At the open end of an aluminium tube, a liner holds a brass ring against which a customer's turning hub pushes with up to 100 N. From the shoulder on which the liner stands (open inside 25 mm), the tube's bore is 28.5 mm and 16 mm deep, with a groove of 29.3 mm from 0.7 to 3.2 mm; the ring is 24 mm across and 1.5 mm thick, its rear face lies at 12.7 mm, and its tab, 6.6 mm wide, with corners rounded to 0.5 mm, and reaching 12.9 mm from the axis, must be kept from turning. A steel cup, 21 mm across, turns inside up to 11.7 mm; the place is dry and indoors, and 300 liners are needed a year.

Both the liner and the brass ring should go in without screws, so the material must give and spring back: acetal, turned from bar, with one milled pocket.

Outside it is 28.58 mm, a light press in the tube, with a bead 0.2 mm high that snaps into the groove. The rear is bored to 25.5 mm for 9 mm, which leaves an even wall of 1.5 mm under the bead, so that it gives all round.

The bore then narrows to 22 mm. That clears the cup by 0.5 mm and makes a seat for the ring, which takes 100 N at about 1.5 MPa and leads it through the wall to the shoulder. In front, a lip of 23.6 mm holds the ring by 0.2 mm a side.

The tab lies in a pocket 6.9 mm wide and 2.5 mm deep, just deeper than the ring's rear face. Its corners are round, for the cutter.

The part in build123d (millimetres):

```python
"""Mouth liner. Its bead holds it in the tube. The thrust ring snaps past its lip onto a seat, which leads the thrust to the housing, and its pocket keeps the ring from turning."""

from build123d import *

LEAD_IN = 0.5
EDGE = 0.3
MOUTH_D = 28.5
LINER_L, LINER_LIP_D, LINER_TIGHT = 15, 23.6, 0.08
RING_D = 24
RING_T = 1.5
RING_SUNK = 0.8
RING_PLAY = 0.15
LINER_BORE = 22
RING_GROOVE_D = 24.2
RING_GROOVE_W = 1.6
BEAD_H, BEAD_FROM, BEAD_TO, BEAD_LAND = 0.2, 1, 3, 1  # snaps into the housing
SKIRT_BORE, SKIRT_L = 25.5, 9  # the liner's wall is thin and even under the bead, so that it gives all round
TAB_W = 6.6
TAB_REACH = 12.9
TAB_POCKET_DEPTH, TAB_POCKET_CORNER = 2.5, 0.8  # the tab's pocket ends just behind the ring
RING_Z = LINER_L - RING_SUNK - RING_T
OUTWARD = (Align.MIN, Align.CENTER)


def half_section(points):
    """A half section through (radius, z), to be revolved about Z."""
    with BuildSketch(Plane.XZ) as section:
        with BuildLine():
            Polyline(*points, close=True)
        make_face()
    return section.sketch


def tab_pocket():
    with BuildSketch() as pocket:
        RectangleRounded(TAB_REACH + RING_PLAY, TAB_W + 2 * RING_PLAY, TAB_POCKET_CORNER, align=OUTWARD)
    return pocket.sketch


outer, bore, groove, lip, skirt = (MOUTH_D + LINER_TIGHT) / 2, LINER_BORE / 2, RING_GROOVE_D / 2, LINER_LIP_D / 2, SKIRT_BORE / 2
with BuildPart() as liner:
    revolve(half_section([(skirt + EDGE, 0), (outer - LEAD_IN, 0), (outer, BEAD_FROM), (outer + BEAD_H, BEAD_TO - BEAD_LAND), (outer + BEAD_H, BEAD_TO),
                          (outer, BEAD_TO), (outer, LINER_L - EDGE), (outer - EDGE, LINER_L), (RING_D / 2, LINER_L), (lip, LINER_L - LEAD_IN),
                          (lip, RING_Z + RING_GROOVE_W), (groove, RING_Z + RING_GROOVE_W), (groove, RING_Z), (bore, RING_Z),
                          (bore, SKIRT_L + skirt - bore), (skirt, SKIRT_L), (skirt, EDGE)]), Axis.Z)
    extrude(Plane.XY.offset(LINER_L) * tab_pocket(), amount=-TAB_POCKET_DEPTH, mode=Mode.SUBTRACT)

result = liner.part
```
